- Carries a corrosive process vapour at 60 °C from the building's line to a gas box on an overhead deck.
- Origin: the deck's centre, on its top face; the box lies toward -y, at x = -284 to 272, y = -1222 to -982, up to z = 722.
- Start: a weld under the deck at (-322, -917, -40), pointing up through a 34 mm hole.
- End: a weld at (292, -999, 52), where a stub of 12.7 x 1.2 tube comes out of the box's right side.
- A post at x = 184 holds the line at z = 940, above the box.
- A heater jacket of 33.7 outside diameter is wrapped round it later.
- An orbital weld head needs a straight piece at each end.
- No joint is allowed in room air except welds.
- 120 a year.

Every joint in room air is a possible leak, so the line is one bent tube, about 2.6 m long, with welds only at its ends. It is 316L for the corrosive vapour, 12.7 x 1.2 to match the stub, and polished.

The tube rises through the deck, leans outward to y = -999, and climbs to 940 beside the box. It crosses above the box, comes down at x = 368 and turns into the side. That puts the jacket 21 mm from the box on the left.

Bends have a 70 mm radius, gentle enough for tube and jacket. The last one is 50, because only 76 mm remain between the drop and the weld. It leaves a straight of 26 mm for the weld head, where a 70 bend would leave 6.

Heating by 40 K lengthens the 888 mm drop by about 0.6 mm, which the bends take up.

CAD program (FreeCAD, mm):

```python
"""Short heated line."""

import math
import FreeCAD as App
import Part
from FreeCAD import Vector

UP = Vector(0, 0, 1)

FACET_ANGLE = 45
CHAMBER_R = 1290
HALF_FACET = math.tan(math.radians(FACET_ANGLE / 2))
GAS_FRONT_R = 1222
GAS_DECK_Z = 2212
GAS_X = -278, 278
GAS_DEPTH = 240
GAS_BOX = Vector(-6, CHAMBER_R - GAS_FRONT_R, GAS_DECK_Z)  # the middle of its lower front edge, from the floor under the process chamber; only x is used here
HEATED_D, HEATED_X, HEATED_Z, HEATED_PITCH = 33.7, 368, 3152, 36
HEATED_TUBE = 12.7
HEATED_WALL = 1.2
HEATED_STUB = 20
HEATED_INLET = Vector(GAS_X[1], GAS_DEPTH - HEATED_D / 2, 52)
HEATED_RISERS = [Vector(-322 - HEATED_PITCH * k, -917, 0) for k in range(3)]


def filleted(points, radii):
    """An open wire through the points, with each corner between its ends rounded by its radius."""
    edges = []
    start = points[0]
    for before, p, after, r in zip(points, points[1:], points[2:], radii[1:]):
        a, b = (before - p).normalize(), (after - p).normalize()
        half = a.getAngle(b) / 2
        arc_start = p + a * (r / math.tan(half))
        arc_middle = p + (a + b).normalize() * (r / math.sin(half) - r)
        arc_end = p + b * (r / math.tan(half))
        if (arc_start - start).Length > 1e-6:
            edges.append(Part.makeLine(start, arc_start))
        edges.append(Part.Arc(arc_start, arc_middle, arc_end).toShape())
        start = arc_end
    if (points[-1] - start).Length > 1e-6:
        edges.append(Part.makeLine(start, points[-1]))
    return Part.Wire(edges)


def rod(path, d):
    first = path.Edges[0]
    start, along = first.valueAt(first.FirstParameter), first.tangentAt(first.FirstParameter)
    profile = Part.Wire([Part.makeCircle(d / 2, start, along)])
    return path.makePipeShell([profile], True, False)


def tube(path, d, wall):
    return rod(path, d).cut(rod(path, d - 2 * wall))


def on_facet(k, x, r, z):
    """A point at x along the octagon's facet that lies k on from this one; the facet's line runs r from the deck's centre."""
    return App.Rotation(UP, FACET_ANGLE * k).multVec(Vector(x, -r, z))


def ring_corner(r, k, z):
    """The corner of an octagon on the right of the facet that lies k on from this one."""
    return on_facet(k, r * HALF_FACET, r, z)


def heated_path(k, under=40, short=HEATED_STUB):
    """Rises from the building's weld under the deck, runs over k + 1 gas boxes, comes down beside the last and ends so far short of its side."""
    r, top = GAS_FRONT_R - GAS_DEPTH + HEATED_D / 2, HEATED_Z - GAS_DECK_Z + HEATED_PITCH * k
    last = [on_facet(k, x, r, z) for x, z in (
        (HEATED_X, top),
        (HEATED_X, HEATED_INLET.z),
        (GAS_BOX.x + HEATED_INLET.x + short, HEATED_INLET.z),
    )]
    x, y = HEATED_RISERS[k].x, HEATED_RISERS[k].y
    points = [Vector(x, y, -under), Vector(x, y, 200), Vector(x, -r, 350), Vector(x, -r, top)]
    points += [ring_corner(r, i, top) for i in range(k)] + last
    return filleted(points, [70] * (len(points) - 2) + [50] * 2)  # the last bend leaves a straight for the weld head


k = 0

result = tube(heated_path(k), HEATED_TUBE, HEATED_WALL)
Part.show(result)
```
